- Pocket on the inside of a switchgear cabinet's door, for the manual and drawings, folded to at most 110 mm wide and 18 mm thick. They go in from above.
- 3,000 a year, one on each of two doors.
- Datum: cabinet centre line (x), top of pad, the door's inner face.
- Room on the door: x = 125 (latch spring's seat) to 288 (foot of a peg), and up to height 960, where the latch's housing begins. The housing reaches across to x = 192, and as far as x = 168 it stands 29 mm off the door.
- Door: 3.04 mm mild steel with a shallow cross-break. One fold crosses the area from x = 255, height 880, to x = 195, height 944. Above it, toward greater x, the sheet rises up to 0.5 mm toward the holder.
- Load: the papers, and the jolt when the door is swung to its stop.
- Condensation runs down the door and must not collect under the papers. −40 to +40 °C.

Papers up to 110 × 18 mm need a shallow box that is open at the top. The door can serve as its back, so I fold only a front, two sides and a bottom from one laser-cut blank. It is 1.52 mm mild steel, enough for a few papers, and it welds to the door.

Outside it is 120 mm wide, 22 mm deep and 183 mm tall, which leaves 117 × 20.5 mm inside. Centred on x = 195, it stays 10 mm to the side of the spring's seat. Its rim sits at height 650, 310 mm below the latch's housing, which leaves room to put in A4 sheets folded lengthwise, 297 mm long. They stand about 115 mm out of the pocket.

A pocket that used the full height, with its rim at 950, couldn't be filled: the housing would lie over part of its opening, and 18 mm of papers don't pass the 10 mm between housing and rim.

The bottom flap stops 1 mm short of the door and 1.5 mm short of each side, so water drains past the papers.

The door's fold stays at least 230 mm above the rim, so the sides' rear edges are straight and lie flat on the sheet. The front has one slot of 96 × 12 mm, at height 570.

The model, in build123d:

```python
"""Manual holder. The origin is on the door's inner face, midway across the pocket and 90 below its rim; y points up, and z away from the door."""

import math
from build123d import *

T = 3.04
T16 = 1.52
MANUAL_W = 120
MANUAL_L = 180  # leaves 310 between rim and latch housing, for sheets 297 long
MANUAL_OUT = 22
MANUAL_SLOT_UP, MANUAL_SLOT = 10, (96, 12, 5)


def polar(radius, angle, about=(0, 0)):
    return about[0] + radius * math.cos(math.radians(angle)), about[1] + radius * math.sin(math.radians(angle))


def heading(a, b):
    return math.degrees(math.atan2(b[1] - a[1], b[0] - a[0]))


def outline(points):
    """A closed sketch through (u, v) or (u, v, corner radius)."""
    corners = []
    for k, p in enumerate(points):
        here, radius = Vector(*p[:2]), p[2] if len(p) > 2 else 0
        a, b = ((Vector(*q[:2]) - here).normalized() for q in (points[k - 1], points[(k + 1) % len(points)]))
        half = math.radians(a.get_angle(b)) / 2
        run = radius / math.tan(half)
        corners.append((here + a * run, here + (a + b).normalized() * (radius / math.sin(half) - radius), here + b * run) if radius else (here,))
    edges = []
    for this, following in zip(corners, corners[1:] + corners[:1]):
        if len(this) == 3:
            edges.append(Edge.make_three_point_arc(*this))
        if (following[0] - this[-1]).length > 1e-6:
            edges.append(Edge.make_line(this[-1], following[0]))
    return Face(Wire(edges))


def rect(u0, v0, u1, v1, radius=0):
    return outline([(u0, v0, radius), (u1, v0, radius), (u1, v1, radius), (u0, v1, radius)])


def centred(wide, high, radius=0, at=(0, 0)):
    return rect(at[0] - wide / 2, at[1] - high / 2, at[0] + wide / 2, at[1] + high / 2, radius)


def bent(points, thick=T, radius=None):
    """The section of a folded sheet: one face runs through the points, and the metal lies to its left. A third number is that bend's inside radius."""
    ways = [heading(a, b) for a, b in zip(points, points[1:])]
    near, far = [], []
    for p, before, after in zip(points, ways[:1] + ways, ways + ways[-1:]):
        turn = (after - before + 180) % 360 - 180
        inside = p[2] if len(p) > 2 else radius or thick
        radii = (0, 0) if abs(turn) < 1e-6 else (inside + thick, inside) if turn > 0 else (inside, inside + thick)
        near.append((*p[:2], radii[0]))
        far.append((*polar(thick / math.cos(math.radians(turn / 2)), before + turn / 2 + 90, p), radii[1]))
    return outline(near + far[::-1])


def channel(wide, deep, thick=T):
    """A U with its back on v = 0, open toward +v, or toward -v if deep is negative."""
    side = math.copysign(wide / 2, deep)
    return bent([(-side, deep), (-side, 0), (side, 0), (side, deep)], thick)


CUT = Mode.SUBTRACT


def extruded(plane, way, sketch, start, end, mode):
    faces = [Pos(Vector(way) * start) * plane.location * face for face in (sketch if isinstance(sketch, list) else [sketch])]
    extrude(faces, amount=end - start, dir=way, mode=mode)


def along_x(sketch, start, end, mode=Mode.ADD):
    """Extrudes a sketch drawn in (y, z)."""
    extruded(Plane.YZ, (1, 0, 0), sketch, start, end, mode)


def along_y(sketch, start, end, mode=Mode.ADD):
    """Extrudes a sketch drawn in (x, z)."""
    extruded(Plane.XZ, (0, 1, 0), sketch, start, end, mode)


def along_z(sketch, start, end, mode=Mode.ADD):
    """Extrudes a sketch drawn in (x, y)."""
    extruded(Plane.XY, (0, 0, 1), sketch, start, end, mode)


half = MANUAL_L / 2
with BuildPart() as holder:
    along_y(Pos(0, MANUAL_OUT) * channel(MANUAL_W, -MANUAL_OUT, T16), -half, half)
    along_x(bent([(0, MANUAL_OUT), (-half - 2 * T16, MANUAL_OUT), (-half - 2 * T16, 1)], T16), 2 * T16 - MANUAL_W / 2, MANUAL_W / 2 - 2 * T16)
    along_z(centred(*MANUAL_SLOT, (0, MANUAL_SLOT_UP)), 0, MANUAL_OUT, CUT)

result = holder.part
```
